- Links the pull-up knob of a bath/shower diverter to its rubber poppet. Datum: the lower seat; plus is up.
- Poppet: 4 mm thick with a 4 mm hole, resting at 0 to +4, lifting 7 mm. The seat below has a 10.3 mm bore.
- Above it: a 12 mm port from +11 to +20.5, where water must pass; a 9.2 mm bore up to +37.5; an O-ring of 1.5 mm cord in a 7.65 mm groove; a 5.1 mm guide hole that ends at +40.5.
- Return spring: 8.5 mm outside, 7.5 mm inside, from +22.5 to a washer with a 5.3 mm hole at +36.5.
- Knob: M4, floor at +41.
- A child may pull with 100 N; the poppet must not be stripped off.
- Hot water to 80 °C; little friction.
- 20,000 a year.

The stem is turned from brass CW617N bar, from both ends, because it is 50.5 mm long and has collars in the middle.

The poppet is stretched over the 8.5 mm head and sits on a 5 mm neck between two collars; its 4 mm hole grips there. Above it the stem stays 5 mm thick, which leaves 93 mm² for water in the 12 mm port.

A 9 mm collar carries the spring. Over it, a section 7 mm in diameter fits inside the coils and ends at +28.7. It meets the washer after 7.8 mm, 0.8 mm beyond the normal lift, so a hard pull ends on metal before the poppet is dragged off.

From there a smooth 5 mm length runs through the O-ring, squeezed 12% to keep friction low. The M4 end takes the knob against a shoulder at +41. A 1.5 mm slot in the foot lets a screwdriver hold the stem while the knob is tightened.

CAD program (CadQuery, mm):

```python
"""Diverter stem; z points up from 12.5 mm above the lower seat, so heights over the seat are z + 12.5."""

import cadquery as cq

M4 = (4, 0.7)
LIFT = 7
POPPET_T = 4
LOWER_SEAT = -12.5
ROD_D = 5
ROD_SHOULDER = 28.5
ROD_TIP = 35
ROD_COLLAR, ROD_COLLAR_T = 9, 1.2
ROD_HEAD, ROD_END, ROD_SLOT = 8.5, LOWER_SEAT - 3, 1.5  # a screwdriver holds it while the knob is tightened
ROD_SEAL = (7.65, 25, 26.8)  # its O-ring, 60 Shore A and greased, is squeezed only 12%, so that the spring returns the stem
ROD_WASHER = (9, 5.3, 1)  # ISO 7092; it closes the O-ring's bore
SPRING_FOOT = 10
SPRING_TOP = ROD_SEAL[1] - ROD_WASHER[2]
STOP_D, STOP_Z = 7, SPRING_TOP - LIFT - 0.8  # meets the washer before a hard pull can strip the poppet
ROD_NECKS = [(ROD_D, LOWER_SEAT, LOWER_SEAT + POPPET_T), (ROD_D, LOWER_SEAT + POPPET_T + ROD_COLLAR_T, SPRING_FOOT - ROD_COLLAR_T)]


def chamfered(d, z, size):
    """The end of a shaft at z; a negative size if the shaft lies below it."""
    return [(d - 2 * abs(size), z), (d, z + size)]


ROD_OUT = [*chamfered(M4[0], ROD_TIP, -0.5), (M4[0], ROD_SHOULDER), *chamfered(ROD_D, ROD_SHOULDER, -0.2),
           (ROD_D, STOP_Z), (STOP_D, STOP_Z), (STOP_D, SPRING_FOOT), (ROD_COLLAR, SPRING_FOOT)]
ROD_FOOT = [*chamfered(ROD_HEAD, ROD_END, 1), (ROD_HEAD, ROD_NECKS[1][1]), (ROD_COLLAR, ROD_NECKS[1][2])]


def turned(contour, grooves=()):
    """A solid of revolution from (diameter, z) points, less grooves (diameter, from, to)."""
    points = [(0, contour[0][1]), *((d / 2, z) for d, z in contour), (0, contour[-1][1])]
    part = cq.Workplane("XZ").polyline(points).close().revolve(360, (0, 0, 0), (0, 1, 0))
    for d, low, high in grooves:
        part = part.cut(cq.Workplane("XY", origin=(0, 0, low)).circle(20).circle(d / 2).extrude(high - low))
    return part


stem = turned(ROD_OUT + ROD_FOOT[::-1], ROD_NECKS).cut(
    cq.Workplane("XY", origin=(0, 0, ROD_END)).box(ROD_COLLAR, ROD_SLOT, ROD_SLOT, centered=(True, True, False))
)

result = stem
```
